- Hangs one side of a robot's bumper frame from the chassis, and passes the robot's weight to the frame when it leans that way.
- Datum: the robot's axis at floor level; x outward, y to the rear.
- Two rubber mounts with M4 threads at (203, ±108), undersides at 22.
- Two steel studs at (225, ±108) end at 23. They must stay free at rest and bear when the robot leans, with 280 N each.
- The frame's steel bar, from 15 to 31 high, lies outside. Its inner edge has radius 274 about y = 0 in front and about y = 34 behind, with a straight between.
- The tyre fills x 205 to 245 and, at this height, y ±65. The frame can shift 7 in any direction.
- 240 a year; indoor floors, some wet mopping.

The piece joins points that lie almost in one plane, so it is a flat 4 mm plate of S235, laser-cut, welded to the bar and painted with the frame.

Bolted under the mounts, its top lies at 22, 1 below the studs. The rubber therefore works freely in a bump, and steel meets steel as soon as the robot leans.

The outer edge follows the bar for the weld. The plate is 244 long, so it reaches past mounts and studs. A cut-out to x = 254 and y = ±78 clears the tyre by more than the 7 of shift. What remains beside the tyre is a strip of 10 to 20, backed by the bar.

At the rear stud the lever to the bar is about 39. With 280 N that is 11 N m on a land 44 wide, or some 93 MPa. Corners are rounded by 8.

The part in CadQuery (millimetres):

```python
"""Side web. Hangs on two rubber mounts, 1 under the two studs that take the robot's weight when it leans on this side. Its underside is z = 0, 18 above the floor."""

import cadquery as cq

BOW = (8, 16)
BOW_R = 282
BOW_LEG = 17
BUMPER_WEB_T = 4
SIDE_WEB_X, SIDE_WEB_L, TYRE_ROOM = 192, 244, (254, 156)
MOUNT_AT = (203, 108)
CLEAR = {3: 3.4, 4: 4.5, 5: 5.5, 6: 6.6, 8: 9}


def quartered(x, y):
    return [(side * x, end * y) for side in (1, -1) for end in (-1, 1)]


MOUNTS = quartered(*MOUNT_AT)


def bumper_outline(inset):
    """The outline of the frame's bar, so far inside its outer edge: round the robot's axis in front, and round y = 34 behind."""
    width = 2 * (BOW_R - inset)
    return cq.Workplane("XY").center(0, BOW_LEG).slot2D(2 * BOW_LEG + width, width, 90)


tyre_room = cq.Workplane("XY").box(*TYRE_ROOM, BUMPER_WEB_T, centered=(False, True, False))

web = (
    cq.Workplane("XY", origin=(SIDE_WEB_X, 0, 0))
    .box(BOW_R, SIDE_WEB_L, BUMPER_WEB_T, centered=(False, True, False))
    .cut(tyre_room)
    .edges("|Z")
    .fillet(8)
    .intersect(bumper_outline(BOW[0]).extrude(BUMPER_WEB_T))
    .faces(">Z")
    .workplane(origin=(0, 0, 0))
    .pushPoints(MOUNTS[:2])
    .hole(CLEAR[4])
)

result = web
```
